A three-phase drone motor has its rotor outside. Its stator core is a 35 mm high stack of equal sheets; design the sheet.

1. Inside, the stack sits on a 119.95 mm seat. The seat has a 22 mm wide slot on the x axis, more than 2 mm deep, to hold the stack against turning.
2. Outside, 42 magnets turn with their faces on a 156.7 mm circle, up to 0.15 mm off centre.
3. Peak torque is 80 N m, and top speed 2,150 rpm.
4. Coils are wound by hand from outside, one round each tooth, and need 2.5 to 3.5 mm of width on each side of it.
5. Each motor takes a full stack, and a product has two motors. At 500 products a year that is 1,000 stacks.

At 2,150 rpm, 42 poles give 752 Hz, where eddy currents in thick sheet cost too much. I take 0.35 mm M270-35A, so a stack needs 100 sheets. That is 100,000 a year, which calls for a stamping die.

The outside is 155.6 mm, for an air gap of 0.55 mm. With the rotor 0.15 mm off centre, 0.40 mm remains.

There are 36 teeth. With 42 poles the pattern repeats six times round the stator, so the radial pulls balance. Each tooth is 5.2 mm wide. Its flux splits both ways in the yoke, which would need 2.6 mm and has about 3.5 mm. The tooth tips widen to leave 2.4 mm slot mouths, through which the wire is fed.

A key 21.8 mm wide stands 2 mm into the 120 mm bore. It fits the seat's slot with 0.1 mm a side and lines up every sheet.

The part in CadQuery (millimetres):

```python
"""Stator lamination."""

import math
import cadquery as cq

STACK_D = 155.6
STACK_BORE = 120
SHEET = 0.35
SLOTS, YOKE_R, TOOTH_W, SHOE_H, SLOT_MOUTH = 36, 63.5, 5.2, 1.5, 2.4
KEY_W = 22
KEY_DEPTH = 2


def lamination_rim():
    """Corners of every tooth, listed tooth by tooth; the first slot is centred on x."""
    tip, shoe, half = STACK_D / 2, STACK_D / 2 - SHOE_H, math.radians(180 / SLOTS)
    mouth = half - math.asin(SLOT_MOUTH / 2 / tip)
    side = [(YOKE_R, TOOTH_W / 2), (shoe, TOOTH_W / 2), ((shoe + 0.6) * math.cos(mouth), (shoe + 0.6) * math.sin(mouth)), (tip * math.cos(mouth), tip * math.sin(mouth))]
    tooth = [(x, -y) for x, y in side] + side[::-1]
    turn = lambda p, a: (p[0] * math.cos(a) - p[1] * math.sin(a), p[0] * math.sin(a) + p[1] * math.cos(a))
    return [[turn(p, (2 * k + 1) * half) for p in tooth] for k in range(SLOTS)]


def lamination_bore():
    key = (
        cq.Workplane("XY")
        .center(STACK_BORE / 2 - KEY_DEPTH + 5, 0)
        .rect(10, KEY_W - 0.2)
        .extrude(SHEET)
    )
    return cq.Workplane("XY").circle(STACK_BORE / 2).extrude(SHEET).cut(key)


teeth, bore = lamination_rim(), lamination_bore()
sheet = cq.Workplane("XY")
for tooth, following in zip(teeth, teeth[1:] + teeth[:1]):
    sheet = (
        sheet.polyline(tooth[:4])
        .radiusArc(tooth[4], -STACK_D / 2)
        .polyline(tooth[4:] + following[:1])
    )
sheet = sheet.close().extrude(SHEET).cut(bore)

result = sheet
```
